- Holds a 1 W LED in the front wall of an underwater housing, keeps the water out and carries the heat away.
- Datum: the wall's wet face, z outward. The wall is 3.5 mm thick, with a 9 mm bore that has a lead-in.
- LED: round base 8 mm across and 1 mm thick, 2.9 mm tall in all. Two leads leave through the base, 2.3 mm to each side of the centre.
- Lead sleeve: silicone, 2 mm inside, 3 mm outside, 4 mm long; glued in round both leads, from z -4.8 to -0.8.
- Lens: 9.6 mm across, flat back, 1 mm rim; bonded in.
- A fairing in front has a recess 13.6 mm across that ends at z 5.0, with a 10.8 mm opening for the light. It keeps the unit from falling out.
- 0.6 MPa of fresh or salt water, up to 35 °C.
- 240 a year.

The LED's heat has to reach the water, so the barrel is aluminium, turned and anodised. Its 13 mm head stands wet in front of the wall, and the LED's base sits directly on a ledge in it.

The head is 4.6 mm tall, which leaves 0.4 mm under the fairing. The lens lies in a 9.7 mm recess, 1 mm deep, and clears the LED by 0.1 mm. Below the ledge a 5.8 mm chamber lets the two leads come together, and they leave through a 3 mm bore, where the sleeve keeps them off its edges.

The spigot is 8.9 mm across. Its groove is 7.5 mm across at the bottom, so a 1 mm ring is squeezed into 0.75 mm. Water pushes the head on to the wall with 0.6 x 64 = 38 N, so no screw is needed. The thinnest section, from the LED's pocket to the corner under the head, is 0.7 mm.

CAD program (CadQuery, mm):

```python
"""Lamp barrel."""

import cadquery as cq

BARREL_D = 13
BARREL_H = 4.6
LAMP_PORT_D = 9

LENS_D, LENS_SEAT, LAMP_POCKET, LAMP_SEAT, LEAD_BORE = 9.6, BARREL_H - 1, 8.2, 0.6, 3
LEAD_ROOM = (5.8, -1.5)


def make_lamp_barrel():
    """z = 0 lies on the wall's wet face; the barrel's wet head cools the LED."""
    r, head_r, lens_r = LAMP_PORT_D / 2 - 0.05, BARREL_D / 2, LENS_D / 2 + 0.05
    return (
        cq.Workplane("XZ")
        .polyline([(LEAD_BORE / 2, -4.5), (r - 0.3, -4.5), (r, -4), (r, -2.4), (3.75, -2.4), (3.75, -1), (r, -1), (r, 0), (head_r, 0), (head_r, BARREL_H),
                   (lens_r, BARREL_H), (lens_r, LENS_SEAT), (LAMP_POCKET / 2, LENS_SEAT), (LAMP_POCKET / 2, LAMP_SEAT),
                   (LEAD_ROOM[0] / 2, LAMP_SEAT), (LEAD_ROOM[0] / 2, LEAD_ROOM[1]), (LEAD_BORE / 2, LEAD_ROOM[1])])
        .close()
        .revolve(360, (0, 0, 0), (0, 1, 0))
    )


result = make_lamp_barrel()
```
